Rear wall of a humanoid's torso frame, 50 a year. Positions are x from the centreline, then height above the floor, in mm.

Cross plates with threads in their edges: waist, M5, ±38 and ±52 at 993; shoulders, M5, ±158 at 1350 and 1410; neck, M4, ±40 at 1450; shelves, M4, ±60 at 1081 and 1279. Handles: M6, ±32 and ±60 at 1009. Hoist eyes: M8, ±66 at 1426.

The battery, 140 x 180, slides in above 1085; its M4 ears are at ±82, 1175. Leads pass between 1286 and 1330. Fans of 40 mm sit at ±60, 1382, held by M3 at two opposite corners of a 32 mm square.

More M3: covers ±62 at 1052, ±120 at 1335; hatch ±84 at 1096 and 1306; console ±33 at 1339 and 1405.

The pelvis turns below 987. Each eye takes 325 N. Outstretched arms tilt the torso with 64 N m, against a front wall 97 mm away.

It is a flat wall with many holes and little stress, so I laser-cut it from 5 mm 6061 and drill and tap it in a jig. Nothing needs milling.

The outline follows the screws: 140 mm wide at the waist, 188 beside the battery and 330 at the shoulders. It starts at 987.5, just clear of the pelvis.

The battery opening is 142 x 181 mm, 1 mm free at each side. It leaves a strip 23 mm wide on either hand, and 19 mm of metal beside the battery's M4 threads, the narrowest place. The arms' tilt gives 64 / 0.097 = 660 N, and on 2 × 19 × 5 mm that is 3.5 MPa. The plain alloy is enough.

Five millimetres gives an M3 screw 1.7 diameters of thread, so covers, hatch, console and fans need no nuts. The handles, eyes and cross plates get clearance holes. A 96 x 44 mm opening passes the leads, and 35 mm holes let the fans draw through the wall.

The model, in build123d:

```python
"""Torso back plate. Front or rear wall of the torso; y is the height above the floor."""

from dataclasses import dataclass
from build123d import *

UP = Vector(0, 0, 1)
CUT = Mode.SUBTRACT
WAIST_Z, NECK_Z = 987, 1456
SHOULDER = Vector(228, 0, 1380)
CLEAR = {2: 2.4, 2.5: 2.9, 3: 3.4, 4: 4.5, 5: 5.5, 6: 6.6, 8: 9}


@dataclass(frozen=True)
class Rear:
    """What several frame sizes share: cable tube, encoder rings, driver board and cap. Diameters, but for the flats and what follows the pin."""
    name: str
    bore: float
    tube: float
    shaft: float
    flats: float
    motor_ring: float
    output_ring: float
    board: float
    screws: float
    pins: float
    pin: float
    room: float
    window: float
    inlet: float  # angles of the two sockets on the board
    onward: float
    wall: float  # of the rotor's cup, and of the bearing's boss that ends at its mouth


@dataclass(frozen=True)
class Frame:
    """One frame size. Depths count back from the output flange's face."""
    d: float
    ring: float  # reducer's outside; the bores for stator and rear shield are 1 and 2 larger
    nose: float  # pilot that holds the output bearing
    plate: float  # thickness of the link round the nose
    lip: float  # depth of the output bearing's front
    floor: float  # depth of the reducer's seat
    bearing: tuple  # crossed roller: bore, outside, width
    mount: tuple  # circle, thread and count of the housing's screws
    hub: tuple  # and of the flange's
    pilot: float
    gear: float  # reducer's length
    web: float  # bearing shields
    stack: float  # lamination stack
    turns: float  # end turns
    air: float  # stator's bore
    yoke: float  # rotor's bore
    ball: tuple  # rotor bearings: bore, outside, width
    rear: Rear
    dowel: tuple  # two pins between the flange's screws: diameter, length, and how far they stand out
    spigot: float  # behind the flange; it centres the reducer's output

    seat = property(lambda f: f.lip + f.bearing[2])
    tap = property(lambda f: f.hub[1] + 5.5)
    gear_end = property(lambda f: f.floor + f.gear)
    spline = property(lambda f: (f.seat + f.tap + 1, f.gear_end - 0.5))  # the reducer's input, from and to
    front_ball = property(lambda f: f.gear_end + 1 + f.ball[2])  # depth of the front rotor bearing's back
    iron = property(lambda f: max(f.gear_end + f.web + 0.5 + f.turns, f.front_ball + ROTOR_SHOULDER))
    cup = property(lambda f: min(f.iron + f.stack, f.rear_ball - f.ball[2] - 0.5))  # depth at which the rotor's seat ends
    shield = property(lambda f: f.iron + f.stack + f.turns + 0.5)
    board = property(lambda f: f.shield + f.web + ENCODER_ROOM)
    peg = property(lambda f: (f.mount[1], 14 if f.plate > 10 else 12))  # two pins between the housing's screws
    rear_ball = property(lambda f: f.shield + f.web - 1 - SPRING_ROOM)  # depth of the rear rotor bearing's back
    flange = property(lambda f: round(f.bearing[0] + 0.36 * (f.bearing[1] - f.bearing[0])))


ENCODER_ROOM = 3
SPRING_ROOM = 0.6
ROTOR_SHOULDER = 1
LARGE = Rear("large", bore=12, tube=14, shaft=20, flats=17.9, motor_ring=46, output_ring=19, board=80, screws=73, pins=62, pin=2.5, room=12, window=19,
             inlet=30, onward=150, wall=1.5)
F88 = Frame(88, ring=82, nose=65, plate=10, lip=3, floor=13, bearing=(45, 61, 8), mount=(75, 4, 6), hub=(35, 5, 6), pilot=22,
            gear=19, web=2, stack=12, turns=4, air=58, yoke=48, ball=(20, 27, 4), rear=LARGE, dowel=(5, 24, 7), spigot=22)


@dataclass(frozen=True)
class Bracket:
    """A link cut from angle. Leg A lies on z = 0 and takes the parent's flange at x = a; leg B stands on x = 0 and holds the next actuator at z = b."""
    parent: Frame
    child: Frame
    a: float
    b: float
    thick: float  # of leg A
    root: tuple  # y from and to, at the corner
    inside: bool = False  # the flange lies on leg A's inner face
    offset: float = 0  # y of the next actuator
    window: tuple = ()  # cable and tie window: from, to, width; in leg A if inside, else in leg B
    cover_screws: tuple = ()  # how far each pair lies from the corner, on that same leg
    end: float = 0  # radius of leg A round the flange, where that is more than the flange needs
    sunk: float = 0  # depth of the counterbores for the flange's screws
    spine: float = 0  # thickness of leg B up to the actuator, where that is more than its ring's
    fillet: float = 0  # in the corner, and where the spine ends

    spine_end = property(lambda b: b.b - b.child.d / 2 - b.fillet)

    def cover_seats(self):
        return [Vector(u, s * COVER_SCREW_Y, 0) if self.inside else Vector(0, s * COVER_SCREW_Y, u) for u in self.cover_screws for s in (-1, 1)]


SHOULDER_BRACKET = Bracket(F88, F88, 34, 64, 10, (-27, 27))
COVER_SCREW_Y = 13
TORSO_T = 5
BASE_LUGS = (-52, -38, 38, 52)
SHOULDER_LUGS = (-30, 30)
NECK_LUGS = (-40, 40)
SHELF_LUGS = (-60, 60)
SHELF_T, SHELVES = 8, (1077, 1275)
BATTERY = (140, 105, 180)
BATTERY_EARS = 82
COMPUTER_Z = 1215
COMPUTER_HOLES = [(x, z) for x in (-72, 72) for z in (-40, 40)]
HOOD_SCREWS = [(x, z) for x in (-86, 86) for z in (-35, 35)]
SPEAKER_AT, IMU_AT, FAN_AT, EYE_AT = (-35, 1112), (40, 1112), (60, 1382), (66, 1426)
CONSOLE_Z = 1372
CONSOLE_SCREWS = [(x, z) for x in (-33, 33) for z in (-33, 33)]
HATCH_SCREWS = [(x, z) for x in (-84, 84) for z in (1096, 1306)]
CHEST_SCREWS = [(s * x, z) for s in (-1, 1) for x, z in ((62, 1052), (120, 1335))]
HANDLE_Z = 1009
HANDLE_SCREWS = (32, 60)


def bosses(points, way, d, length, mode=Mode.ADD):
    with Locations(*[Plane(p, z_dir=way) for p in points]):
        Cylinder(d / 2, length, align=(Align.CENTER, Align.CENTER, Align.MIN), mode=mode)


def holes(points, way, d, depth):
    bosses(points, way, d, depth, CUT)


def rounded(plane, corners, radius):
    """A polygon with all its corners rounded."""
    with BuildSketch(plane) as sketch:
        Polygon(*corners, align=None)
        if radius:
            fillet(sketch.vertices(), radius)
    return sketch.sketch


def oblong(plane, u0, u1, v0, v1, radius):
    return rounded(plane, [(u0, v0), (u1, v0), (u1, v1), (u0, v1)], radius)


def symmetric(half):
    return [*half, *[(-u, v) for u, v in half[::-1] if u]]


SHOULDER_X = SHOULDER.X - SHOULDER_BRACKET.b
TORSO_BOLTS = {5: [*[(x, WAIST_Z + 6) for x in BASE_LUGS], *[(s * (SHOULDER_X - 6), SHOULDER.Z + z) for s in (-1, 1) for z in SHOULDER_LUGS]],
               4: [*[(x, NECK_Z - 6) for x in NECK_LUGS], *[(x, z + SHELF_T / 2) for x in SHELF_LUGS for z in SHELVES]]}
BATTERY_Z = SHELVES[0] + SHELF_T
FAN_HOLES = [(-16, -16), (16, 16)]  # two of the four on a 40 mm fan's 32 square


def torso_taps(rear):
    """Tapped holes of the front or rear plate, by thread."""
    if rear:
        return {3: [*CHEST_SCREWS, *HATCH_SCREWS, *[(x, CONSOLE_Z + z) for x, z in CONSOLE_SCREWS],
                    *[(s * FAN_AT[0] + u, FAN_AT[1] + v) for s in (-1, 1) for u, v in FAN_HOLES]],
                4: [(s * BATTERY_EARS, BATTERY_Z + BATTERY[2] / 2) for s in (-1, 1)]}
    return {3: [*CHEST_SCREWS, *[(x, COMPUTER_Z + z) for x, z in HOOD_SCREWS], *[(x + s * 25, z) for s in (-1, 1) for x, z in (SPEAKER_AT, IMU_AT)]],
            4: [(x, COMPUTER_Z + z) for x, z in COMPUTER_HOLES]}


rear = True

half = [(70, WAIST_Z + 0.5), (72, 1035), (94, 1080), (94, 1255), (SHOULDER_X + 1, 1338), (SHOULDER_X + 1, 1417), (52, NECK_Z)]
with BuildPart() as part:
    extrude(rounded(Plane.XY, symmetric(half), 6), TORSO_T)
    if rear:
        extrude(oblong(Plane.XY, -BATTERY[0] / 2 - 1, BATTERY[0] / 2 + 1, BATTERY_Z, BATTERY_Z + BATTERY[2] + 1, 3), TORSO_T, mode=CUT)
        extrude(oblong(Plane.XY, -48, 48, 1286, 1330, 6), TORSO_T, mode=CUT)
        holes([(s * FAN_AT[0], FAN_AT[1]) for s in (-1, 1)], UP, 35, TORSO_T)
        holes([(s * EYE_AT[0], EYE_AT[1]) for s in (-1, 1)], UP, CLEAR[8], TORSO_T)
    else:
        extrude(oblong(Plane.XY, -55, 55, 1150, 1262, 12), TORSO_T, mode=CUT)
        extrude(rounded(Plane.XY, symmetric([(62, 1296), (125, 1365), (125, 1398), (40, 1428)]), 12), TORSO_T, mode=CUT)
    holes([(s * x, HANDLE_Z) for s in (-1, 1) for x in HANDLE_SCREWS], UP, CLEAR[6], TORSO_T)
    for m, places in TORSO_BOLTS.items():
        holes(places, UP, CLEAR[m], TORSO_T)
    for m, places in torso_taps(rear).items():
        holes(places, UP, m, TORSO_T)

result = part.part
```
